To change the blade of a wafer saw, the operator loosens one piece with the fingers, swings an aluminium guard aside by 60°, and tightens the same piece again, so it must serve as both pivot and clamp. From the front face of the swinging guard, which is flat for at least 11 mm round the axis, a 5.1 mm hole runs 21 mm deep, and behind it the fixed guard has an M5 thread from 21 to 28 mm. The swinging guard weighs about 1 N with its nozzles, the place is sprayed with water and silicon slurry, wet fingers must get a grip, and we need 200 a year.

One turned piece does both jobs: a 5 mm stem for the guard to swing on, and a head that clamps it.

The stem is 27.5 mm long and ends 0.5 mm inside the fixed guard's back. Only its last 9 mm are threaded, so the guard turns on 18.5 mm of plain stem with 0.05 mm of play a side. The thread starts 2.5 mm ahead of the joint, which lets the head come down on the guard before the thread runs out. About 6 mm of it engages.

The head is 16 mm across and 6 mm high, knurled for wet fingers, and lies wholly on the guard's flat face. So wide a head takes more of the torque in friction than a common screw's: at a friction of 0.15, the thread's pitch, its flanks and the head take 0.13, 0.39 and 0.79 N mm for each newton of clamping. With some 0.3 N m from the fingers it clamps with about 300 / (0.13 + 0.39 + 0.79) = 230 N, ample for a guard of 1 N.

Stainless 303 resists the spray and cuts clean threads and knurls. Turning from bar needs no special tooling at 200 a year.

The model, in CadQuery:

```python
"""Guard knob. Pivot and clamp of the swinging guard. The head's knurl and the stem's M5 thread are not modelled."""

import cadquery as cq

nose_s = 18
guard_front = -10
knob_d = 16
knob_h = 6
knob_l = nose_s - guard_front - 0.5

result = (
    cq.Workplane("XY")
    .circle(knob_d / 2)
    .extrude(knob_h)
    .faces(">Z")
    .edges()
    .chamfer(1)
    .union(cq.Workplane("XY").circle(2.5).extrude(-knob_l).faces("<Z").edges().chamfer(0.6))
)
```
